- Leads a robot's cable conduit into the side of its elbow. Eleven leads, most with plugs, and an air tube are threaded through one by one.
- Datum: an M4 thread in the elbow's flat side face; x forward, z up, in mm.
- M4 threads, 6.5 mm deep: (0, 0), (0, ±27), (28, ±27), (121.5, 0), (121.5, ±27).
- Window in the elbow: x 8 to 113, z ±20.
- Conduit fitting: M36 × 1.5, thread 5 mm long, collar 45 mm. Its axis meets the outer face at x = 91, z = 0, and leans 8° back toward the datum, so that the conduit clears the upper arm when the elbow folds.
- The box stands no more than 35 mm off the elbow.
- Gasket 1 mm, squeezed to 0.8 mm; IP54.
- The conduit tugs at every move.
- 400 a year.

A hollow hood that leans, on a flat flange, is awkward to fold and wasteful to mill. At 400 a year a pattern and one core pay, so it is sand-cast in A356.

The flange is 133 × 66 mm and is faced to 4 mm. An M4 × 10 then enters the elbow by 5.2 mm and does not reach the bottom of the thread.

The hood starts between the screw heads, at 81 × 52 mm, and narrows to about 48 mm square round the fitting. Three of its side walls are about 5 mm thick, the sloping fourth about 9 mm. The top is 7 mm thick; a spot face 46 mm wide and 1.5 mm deep gives the collar a true seat and leaves 5.5 mm of thread for the fitting's 5 mm.

Spot face and thread are cut along the leaning axis, with the box held tilted by 8°. The hood's highest edge stands 33 mm above the flange's sole. The mouth below is 66 × 42 mm, so the leads can turn into the window.

CAD program (build123d, mm):

```python
"""Cable entry box, drawn where it sits on the elbow, but without the gasket: the brief's datum is at x = 18, y = -85.5, z = 163, and the hood stands toward -y."""

import math
from functools import cache
from typing import NamedTuple
from build123d import *

FLOOR = Location()
DRAFT = 1.5
STOCK = 3  # height that the cut across the sole clears; the casting leaves 2 there
PITCH = {3: 0.5, 4: 0.7, 5: 0.8, 6: 1, 8: 1.25, 10: 1.5, 12: 1.75, 14: 1, 16: 1.5, 25: 1.5, 28: 1.5, 36: 1.5}
TAP_DRILL = {3: 2.5, 4: 3.3, 5: 4.2, 6: 5, 8: 6.8, 10: 8.5, 12: 10.2, 14: 13, 16: 14.5, 25: 23.5, 36: 34.5}
CLEAR = {3: 3.4, 4: 4.5, 5: 5.5, 6: 6.6, 8: 9, 10: 11}


def level(z, way=1, x=0, y=0):
    """A face that looks up (or down); sketches on it read x, y (or x, -y)."""
    return Plane((x, y, z), (1, 0, 0), (0, 0, way))


def side(y, way=-1, x=0, z=0):
    """A face that looks to the right side (or the left); sketches on it read x, z (or x, -z)."""
    return Plane((x, y, z), (1, 0, 0), (0, way, 0))


def polar(r, angle, x=0, y=0):
    return x + r * math.cos(math.radians(angle)), y + r * math.sin(math.radians(angle))


def oblong(u0, u1, v0, v1, r):
    return [(u1 - r, v0 + r, r), (u1 - r, v1 - r, r), (u0 + r, v1 - r, r), (u0 + r, v0 + r, r)]


def tangents(arcs, inset=0):
    """For each arc (centre u, v, radius; negative in a hollow corner) of an anticlockwise outline: its start, middle and end."""
    normals = [math.atan2(b[1] - a[1], b[0] - a[0]) - math.acos((a[2] - b[2]) / math.dist(a[:2], b[:2])) for a, b in zip(arcs, arcs[1:] + arcs[:1])]
    spans = []
    for (u, v, r), before, after in zip(arcs, normals[-1:] + normals, normals):
        sweep = (after - before) % math.tau if r > 0 else -((before - after) % math.tau)
        spans.append([polar(r - inset, math.degrees(before + sweep * t), u, v) for t in (0, 0.5, 1)])
    return spans


def outline(arcs, inset=0):
    """The closed wire of these arcs and the straight lines that touch them."""
    if len(arcs) == 1:
        return Wire.make_circle(arcs[0][2] - inset, level(0, 1, *arcs[0][:2]))
    spans = tangents(arcs, inset)
    return Wire([edge for a, b in zip(spans, spans[1:] + spans[:1]) for edge in (Edge.make_three_point_arc(*a), Edge.make_line(a[2], b[0]))])


def prism(arcs, face, a, b, inset=0):
    """The outline carried from face(a) to face(b)."""
    return Solid.extrude(Face(face(a) * outline(arcs, inset)), face(b).origin - face(a).origin)


def drafted(arcs, face, a, b, parting=None, edges=(0, 0), draft=DRAFT, inset=0):
    """A cast body from face(a) to face(b), widest at the parting (or at a), with these radii on its two rims."""
    parting = a if parting is None else parting
    stations = [a, parting, b] if min(a, b) < parting < max(a, b) else [a, b]
    body = Solid.make_loft([face(s) * outline(arcs, inset + abs(s - parting) * math.tan(math.radians(draft))) for s in stations], ruled=True)
    for s, radius in zip((a, b), edges):
        if radius:
            body = body.fillet(radius, [e for e in body.edges() if all(abs(face(s).to_local_coords(e @ t).Z) < 1e-4 for t in (0, 0.5, 1))])
    return body.solid()


def turned(face, profile):
    """A body of revolution about the face's normal. Corners are (diameter, height), then a fillet (+) or chamfer (-)."""
    with BuildPart() as body:
        with BuildSketch(Plane(face.origin, face.x_dir, -face.y_dir)) as half:
            with BuildLine():
                Polyline(*[(c[0] / 2, c[1]) for c in profile], close=True)
            make_face()
            for d, h, size in (c for c in profile if len(c) == 3):
                (fillet if size > 0 else chamfer)(half.vertices().sort_by_distance((d / 2, h, 0))[0], abs(size))
        revolve(axis=Axis(face.origin, face.z_dir))
    return body.part.solid()


def rod(face, d, a, b):
    return Solid.make_cylinder(d / 2, abs(b - a), face.offset(min(a, b)))


class Holes(NamedTuple):
    """Drilled into a face at these spots. A blind hole ends in the drill's point; thread: tapped so deep; flat: a counterbore or spot face."""
    face: Plane
    spots: list
    d: float
    depth: float
    thread: float = 0
    flat: bool = False
    above: float = 0  # how far the metal stands over the face
    fine: float = 0  # the thread's pitch, if it is not the usual one

    def pitch(self):
        return self.fine or PITCH[self.d]

    def core(self):
        return math.floor(10 * (self.d - self.fine)) / 10 if self.fine else TAP_DRILL[self.d]

    def places(self, lift=0):
        return [Location(self.face) * Pos(u, v, lift) for u, v in self.spots]

    def points(self, lift=0):
        return [place.position for place in self.places(lift)]

    def tool(self):
        core = self.core() if 0 < self.thread < self.depth else self.d
        tapped = [(self.d, -self.thread), (core, -self.thread)] if core < self.d else []
        return turned(Plane.XY, [(0, self.above), (self.d, self.above), *tapped, (core, -self.depth), (0, -self.depth - (0 if self.flat else 0.3 * core))])


def tapped(face, spots, d, depth, through=False):
    return Holes(face, spots, d, depth, depth, True) if through else Holes(face, spots, d, depth + 3 * PITCH[d], depth)


def under(spot, d, depth, through=False):
    """The threads in the floors of these spot faces."""
    return tapped(spot.face.offset(-spot.depth), spot.spots, d, depth, through)


def through(face, spots, d, depth, above=0):
    return Holes(face, spots, d, depth, flat=True, above=above)


class Flat(NamedTuple):
    """A milled face or pocket floor: what stands on it inside the outline is taken off, up to this height."""
    face: Plane
    arcs: list
    height: float
    inset: float = 0
    spigot: float = 0  # diameter of a boss that is left standing in the middle

    def tool(self):
        cut = prism(self.arcs, self.face.offset, 0, self.height, self.inset)
        return cut - rod(self.face, self.spigot, -1, self.height + 1) if self.spigot else cut


def machine(*features):
    """Cuts these features out of the part that is being built."""
    tools = [(feature.tool(), feature.places() if isinstance(feature, Holes) else [FLOOR]) for feature in features]
    add([place * tool for tool, places in tools for place in places], mode=Mode.SUBTRACT)


ENTRY_PLATE, ENTRY_Y, ENTRY_T = oblong(12, 145, 130, 196, 6), -85.5, 4
ENTRY_SCREWS = tapped(side(ENTRY_Y), [(x, z) for x in (18, 46, 139.5) for z in (136, 190)] + [(18, 163), (139.5, 163)], 4, 6.5)
HOOD_BASE, HOOD_X, HOOD_H, HOOD_SLOPE, HOOD_WALL = oblong(54, 135, 137, 189, 4), 109, 26, 8, 7
HOOD_MOUTH = oblong(60, 130, 142, 184, 3)
HOOD_FACE = Plane(Pos(HOOD_X, ENTRY_Y - ENTRY_T - HOOD_H, 163) * Rot(0, 0, -HOOD_SLOPE) * Location(side(0)))
ENTRY_SOLE = Flat(side(ENTRY_Y, 1), [(x, -z, r) for x, z, r in ENTRY_PLATE[::-1]], STOCK, -5)
HOOD_SPOT = through(HOOD_FACE, [(0, 0)], 46, 1.5)
HOOD_THREAD = under(HOOD_SPOT, 36, HOOD_WALL - HOOD_SPOT.depth, True)
ENTRY_HOLES = through(side(ENTRY_Y - ENTRY_T), ENTRY_SCREWS.spots, CLEAR[4], ENTRY_T)


@cache
def entry_blank():
    face = ENTRY_Y - ENTRY_T
    with BuildPart() as blank:
        add(drafted(ENTRY_PLATE, side, ENTRY_Y + 2, face, edges=(0, 1)))
        add(Solid.make_loft([side(face) * outline(HOOD_BASE), HOOD_FACE * outline(oblong(-24, 24, -24.5, 24.5, 4))], ruled=True))
    return blank.part


def entry_room():
    return Solid.make_loft([side(ENTRY_Y + 3) * outline(HOOD_MOUTH), HOOD_FACE.offset(-HOOD_WALL) * outline(oblong(-19, 18.5, -19.5, 19.5, 3))], ruled=True)


with BuildPart() as box:
    add(entry_blank())
    add(entry_room(), mode=Mode.SUBTRACT)
    machine(ENTRY_SOLE, HOOD_SPOT, HOOD_THREAD, ENTRY_HOLES)

result = box.part
```
